This plate is the work surface of a small router table, and a motor lift hangs from it. It lies in a bench rebate 241 × 201 mm and 5 mm deep, over a 130 × 110 mm hole, held by 4.5 mm countersunk wood screws. From the bit's axis at its centre, it meets four 8 mm rods with M5 countersunk screws (heads 10 × 2.8 mm) at x ±35, y 35.5 and −26.5; a bush with an 8.46 mm shank at y 42; an insert ring 63.2 × 2 mm with M3 screws at x ±26.5; and M6 fence bolts at x ±107.5 that travel at least 80 mm, read off in millimetres. Bits reach 38 mm. A hand presses with 200 N; a forced crank pushes the bush up with 3.9 kN. Wood rubs the surface, which must be red, and nothing may stand proud. 3,000 a year.

The rebate sets the thickness at 5 mm. Over the bench hole a 200 N hand gives about 20 MPa beside the bit recess, which 6061 would bear, but the forced crank calls for 7075-T6. That takes a dyed red anodised finish too. The plate is milled from both sides and keeps its rolled faces.

The bit opening is 44 mm, inside a recess 63.6 mm wide and 2.1 mm deep, so the insert ring lies 0.1 mm low. The 2.9 mm floor left there holds the M3 threads.

Sockets of 8.02 mm, 1.5 mm deep from below, place the rods. Countersinks of 11.2 mm from above put the screw heads 0.3 mm under the surface. The fence slots are 7 mm wide and give 92.5 mm of travel, with engraved millimetre scales beside them. They lie over the bench's solid ledge, as its hole ends at x ±65, so the bench's maker is asked for an 8 mm slot right through it beneath each, from y −10 to 91. The bolts come up through these, with washers under the bench.

The 3.9 kN from a forced crank settles the alloy. Between the two nearest rods, 70 mm apart, it makes a bending moment of 68 N m: about 274 MPa on average from the recess to the plate's back edge, which is already the yield of 6061-T6, and about twice that, 550 MPa, at the 8.5 mm hole. The plate is therefore of 7075-T6, which yields at about 480 MPa, 1.75 times the average. The skin at the hole's rim still yields slightly the first time the crank is forced. After that it springs back, as 550 MPa is well under twice the yield.

CAD program (FreeCAD, mm):

```python
"""Plate, of aluminium 7075-T6 to take the push of a forced crank."""

import FreeCAD as App
import Part
from FreeCAD import Vector

PLATE_L, PLATE_W, PLATE_T = 240, 200, 5
PLATE_CORNER, PLATE_CHAMFER = 5, 0.8  # the chamfer runs round the rim and the slots
CHAMFER = 0.5  # bench holes, on the underside
BREAK = 0.3  # rims of the bit opening, and the mouths of the rod sockets
FENCE_X, FENCE_FROM, FENCE_TO, FENCE_SLOT = 107.5, -5.5, 87, 7  # slots for M6 fence bolts
BENCH_X, BENCH_Y, BENCH_D = 87.5, (62.5, -77), 5  # holes for the bench screws
BENCH_SINK = 10  # in the work surface
OPENING_D, RECESS_D, RECESS_DEPTH = 44, 63.6, 2.1  # stepped bit opening
SCALE_X, SCALE_CM, TICK_DEPTH = 102, 9, 0.15  # fence scales, read from the bit's axis
TICKS = [7, 3, 3, 3, 3, 5, 3, 3, 3, 3]  # lengths of the ticks in each centimetre
M5_CLEAR = 5.3
TABLE_SINK = 11.2  # puts the M5 heads 0.3 under the work surface, and takes an ISO 10642 head as well
M3 = 3
INSERT_SCREW_X = 26.5
SOCKET_D, SOCKET_FLOOR = 8.02, 3.5  # bored sockets place the rods; the floor is the metal left above them
ROD_PITCH_X, ROD_PITCH_Y = 70, 62
CAGE_Y = 4.5  # middle of the four rods, from the bit's axis
LEAD_Y = 42
THRUST_SEAT = 8.5
CORNERS = [(sx, sy) for sy in (1, -1) for sx in (1, -1)]
RODS = [(sx * ROD_PITCH_X / 2, CAGE_Y + sy * ROD_PITCH_Y / 2) for sx, sy in CORNERS]
BENCH_HOLES = [(side * BENCH_X, y) for y in BENCH_Y for side in (1, -1)]
INSERT_HOLES = [(side * INSERT_SCREW_X, 0) for side in (1, -1)]


def make_tick(length):
    profile = Part.makePolygon([
        Vector(-length / 2, -TICK_DEPTH, 0),
        Vector(-length / 2, 0, -TICK_DEPTH),
        Vector(-length / 2, TICK_DEPTH, 0),
        Vector(-length / 2, -TICK_DEPTH, 0),
    ])
    return Part.Face(profile).extrude(Vector(length, 0, 0))


def make_slot(x):
    r = FENCE_SLOT / 2
    right_from, right_to = Vector(x + r, FENCE_FROM, 0), Vector(x + r, FENCE_TO, 0)
    left_from, left_to = Vector(x - r, FENCE_FROM, 0), Vector(x - r, FENCE_TO, 0)
    outline = Part.Wire([
        Part.LineSegment(right_from, right_to).toShape(),
        Part.Arc(right_to, Vector(x, FENCE_TO + r, 0), left_to).toShape(),
        Part.LineSegment(left_to, left_from).toShape(),
        Part.Arc(left_from, Vector(x, FENCE_FROM - r, 0), right_from).toShape(),
    ])
    return Part.Face(outline).extrude(Vector(0, 0, PLATE_T))


def make_hole(x, y, diameter):
    return Part.makeCylinder(diameter / 2, PLATE_T, Vector(x, y, 0))


def sink_top(x, y, rim, bore):
    """90 degree countersink in the work surface, narrowing from rim to bore."""
    return Part.makeCone(rim / 2, bore / 2, (rim - bore) / 2, Vector(x, y, PLATE_T), Vector(0, 0, -1))


def sink_bottom(x, y, rim, bore):
    """90 degree countersink in the underside, narrowing from rim to bore."""
    return Part.makeCone(rim / 2, bore / 2, (rim - bore) / 2, Vector(x, y, 0))


ticks = [make_tick(length).translated(Vector(side * (SCALE_X - length / 2), y, PLATE_T))
         for y, length in enumerate(TICKS * SCALE_CM + TICKS[:1]) for side in (1, -1)]

plate = Part.makeBox(PLATE_L, PLATE_W, PLATE_T, Vector(-PLATE_L / 2, -PLATE_W / 2, 0))
plate = plate.makeFillet(PLATE_CORNER, [e for e in plate.Edges if e.BoundBox.ZLength > PLATE_T / 2])
# fence slots
plate = plate.cut([make_slot(side * FENCE_X) for side in (1, -1)])
plate = plate.makeChamfer(PLATE_CHAMFER, [e for e in plate.Edges if e.BoundBox.ZLength < PLATE_T / 2])

# stepped bit opening, with its two outer rims broken
holes = [
    make_hole(0, 0, OPENING_D),
    Part.makeCylinder(RECESS_D / 2, RECESS_DEPTH, Vector(0, 0, PLATE_T - RECESS_DEPTH)),
    sink_top(0, 0, RECESS_D + 2 * BREAK, RECESS_D),
    sink_bottom(0, 0, OPENING_D + 2 * BREAK, OPENING_D),
]

# holes from the work surface
for x, y in BENCH_HOLES:
    holes += [make_hole(x, y, BENCH_D), sink_top(x, y, BENCH_SINK, BENCH_D)]
for x, y in RODS:
    holes += [make_hole(x, y, M5_CLEAR), sink_top(x, y, TABLE_SINK, M5_CLEAR)]
holes.append(make_hole(0, LEAD_Y, THRUST_SEAT))
holes += [make_hole(x, y, M3) for x, y in INSERT_HOLES]

# holes from the underside
for x, y in BENCH_HOLES:
    holes.append(sink_bottom(x, y, BENCH_D + 2 * CHAMFER, BENCH_D))
for x, y in RODS:
    holes.append(Part.makeCylinder(SOCKET_D / 2, PLATE_T - SOCKET_FLOOR, Vector(x, y, 0)))
    # the countersink runs past the socket's floor and just breaks the edge of the M5 hole
    holes.append(sink_bottom(x, y, SOCKET_D + 2 * BREAK, M5_CLEAR))

plate = plate.cut(holes).removeSplitter()

result = plate.cut(ticks)
Part.show(result)
```
